Inside a robot's wrist elbow, mitre gears are set and greased through an opening on the slanted outer corner. A removable lid closes it.

Measured from the centre of the slanted face, long axis first:
- The face is an oval of about 154 x 121 mm, and the opening in it 106 x 87. At one end a bore of the elbow cuts the opening 6 mm longer, to 59 mm from the centre.
- Eight M4 threads, 8 deep, at (±57.8, ±25.1) and (±14.4, ±50.9).
- A 1 mm gasket lies between.
- Grease is topped up through the lid without removing it; the port takes an M4 plug, 4 mm long.
- The elbow swings close to painted work, so nothing may project that could snag a hose.
- Only grease splash inside, solvent spray outside.
- Yearly need: 200.

The lid seals splash and carries no gear load, so flat sheet is enough. Laser cutting follows the oval without tooling, and tumbling takes off the sharp edge.

It measures about 149 x 117 mm, staying at least 2 mm inside the elbow's rim so that no edge overhangs. It laps the opening by 15 mm at the sides and at the end that the bore lengthens, and by 21 mm at the other end, which gives the gasket a broad land.

The 4 mm thickness comes from the grease port: the M4 plug is 4 mm long and has its thread in the sheet itself, at the centre. The same thickness takes the eight countersunk heads, whose seats are 2.3 mm deep, so screws and plug all finish flush. The 5052 alloy stands up to the booth and takes paint.

The model, in build123d:

```python
"""First oval cover."""

import math
from typing import NamedTuple
from build123d import *

WRIST_ELBOWS = {"First": (61, 44, 77, 82), "Second": (50, 38, 43, 59), "Third": (39.5, 24.5, 48.5, 40)}
MITRE_FACE, OVAL_T = {"First": 9, "Second": 9, "Third": 6}, 4
SLOT_PLAY = 1  # a dowel that only clocks a piece, beside a pilot or a first dowel, lies in a slot with this much room toward it and away from it
PITCH = {3: 0.5, 4: 0.7, 5: 0.8, 6: 1, 8: 1.25, 10: 1.5, 12: 1.75, 20: 1.5, 32: 1.5}
TAP_DRILL = {3: 2.5, 4: 3.3, 5: 4.2, 6: 5, 8: 6.8, 10: 8.5, 12: 10.2, 20: 18.5, 32: 30.5}
CLEARANCE = {3: 3.4, 4: 4.5, 5: 5.5, 6: 6.6, 8: 9, 10: 11, 12: 13.5}
COUNTERBORE = {3: 6.5, 4: 8, 5: 10, 6: 11, 8: 15, 10: 18, 12: 20}


def polar(radius, angle):
    return (radius * math.cos(math.radians(angle)), radius * math.sin(math.radians(angle)))


def facing(axis, at, u=0, v=0):
    """The plane that looks along an axis such as "-Y" from that coordinate. u and v shift its origin along the two other axes, in the order x, y, z."""
    k, sign = "XYZ".index(axis[1]), 1 if axis[0] == "+" else -1
    origin, normal = [u, v], [0, 0, 0]
    origin.insert(k, at)
    normal[k] = sign
    return Plane(origin, x_dir=(0, 1, 0) if k == 0 else (1, 0, 0), z_dir=normal)


class Holes(NamedTuple):
    """Like holes that go down from a plane. sunk: the counterbore's depth; above: how far over the plane it is cleared."""
    plane: Plane
    points: list
    d: float
    depth: float
    size: int = 0
    thread: float = 0
    sunk: float = 0
    above: float = 0
    ream: bool = False
    through: bool = True
    sink: float = 0
    slot: bool = False

    @property
    def drill_d(self):
        """The stock drill, which leaves a reamer its cut."""
        return self.d if not self.ream else round(self.d - 0.2, 1) if self.d < 13 else round(self.d) - 0.5


def tapped(plane, points, size, depth, through=False):
    return Holes(plane, points, TAP_DRILL[size], depth if through else depth + 3 * PITCH[size], size, thread=depth, through=through)


def countersunk(plane, points, size, depth):
    return Holes(plane, points, CLEARANCE[size], depth, size, sink=round(2.24 * size + 0.1, 1))


def slot_face(holes, point, width):
    with BuildSketch(mode=Mode.PRIVATE) as slot:
        SlotCenterToCenter(2 * SLOT_PLAY, width, rotation=math.degrees(math.atan2(point[1], point[0])))
    return slot.face().moved(holes.plane.location * Pos(*point))


def drill(*patterns):
    """Cuts each pattern of holes from the part that is being built."""
    tools = []
    for h in patterns:
        if h.slot:
            tools += [Solid.extrude(slot_face(h, point, h.d), h.plane.z_dir * -h.depth) for point in h.points]
            continue
        wall = [(h.d, 0)]
        if h.thread:
            wall = [(h.size, 0), (h.size, -h.thread)] + [(h.d, -h.thread)] * (not h.through)
        elif h.sink:
            wall = [(h.sink, 0), (h.d, (h.d - h.sink) / 2)]
        elif h.sunk or h.above:
            wall = [(COUNTERBORE[h.size], h.above), (COUNTERBORE[h.size], -h.sunk), (h.d, -h.sunk)]
        wall += [(h.d, -h.depth)] * (not (h.thread and h.through))
        if h.ream and not h.through:
            wall += [(h.drill_d, -h.depth), (h.drill_d, -h.depth - 0.5)]
        tip = 0 if h.through else (0.3 if h.ream else 0.18) * h.drill_d
        profile = [(0, wall[0][1]), *wall, (0, wall[-1][1] - tip)]
        tool = Solid.revolve(Face(Wire.make_polygon([(d / 2, 0, z) for d, z in profile])), 360, Axis.Z)
        tools += [tool.moved(h.plane.location * Pos(*point)) for point in h.points]
    add(tools, mode=Mode.SUBTRACT)


def arcs_through(points):
    edges = []
    for a, b, c in zip(points[::2], points[1::2], [*points[2::2], points[0]]):
        straight = (b - a).cross(c - a).length / (c - a).length < 0.03
        edges.append(Edge.make_line(a, c) if straight else Edge.make_three_point_arc(a, b, c))
    return Face(Wire(edges))


OVAL_ANGLES = {"First": (28, 72, 108, 152, 208, 252, 288, 332), "Second": (50, 130, 230, 310), "Third": (55, 125, 235, 305)}
OVAL_SCREW = {"First": 4, "Second": 3, "Third": 3}
OVAL_INSET = {"First": 7.5, "Second": 6, "Third": 7.5}  # from the rim to the cover's screws, whose holes end blind in the wall


def oval(name, by, angle):
    """A point on an elbow's oval face, so much inside its rim; each half is part of a true ellipse."""
    radius = WRIST_ELBOWS[name][0] - by
    c, s = polar(1, angle)
    return (math.copysign(abs(c) * radius * math.sqrt(2) - MITRE_FACE[name], c), s * radius)


def oval_points(name):
    return [oval(name, OVAL_INSET[name], a) for a in OVAL_ANGLES[name]]


def oval_face(name, by):
    start = math.degrees(math.acos(MITRE_FACE[name] / math.sqrt(2) / (WRIST_ELBOWS[name][0] - by)))
    half = [Vector(*oval(name, by, start * (k / 8 - 1))) for k in range(16)]
    return arcs_through(half + [-p for p in half])


def oval_cover_holes(name):
    top = facing("+Z", OVAL_T)
    return [countersunk(top, oval_points(name), OVAL_SCREW[name], OVAL_T), tapped(top, [(0, 0)], 4, OVAL_T, through=True)]


name = "First"

with BuildPart() as cover:
    extrude(oval_face(name, 2), OVAL_T, dir=(0, 0, 1))
    drill(*oval_cover_holes(name))

result = cover.part
```
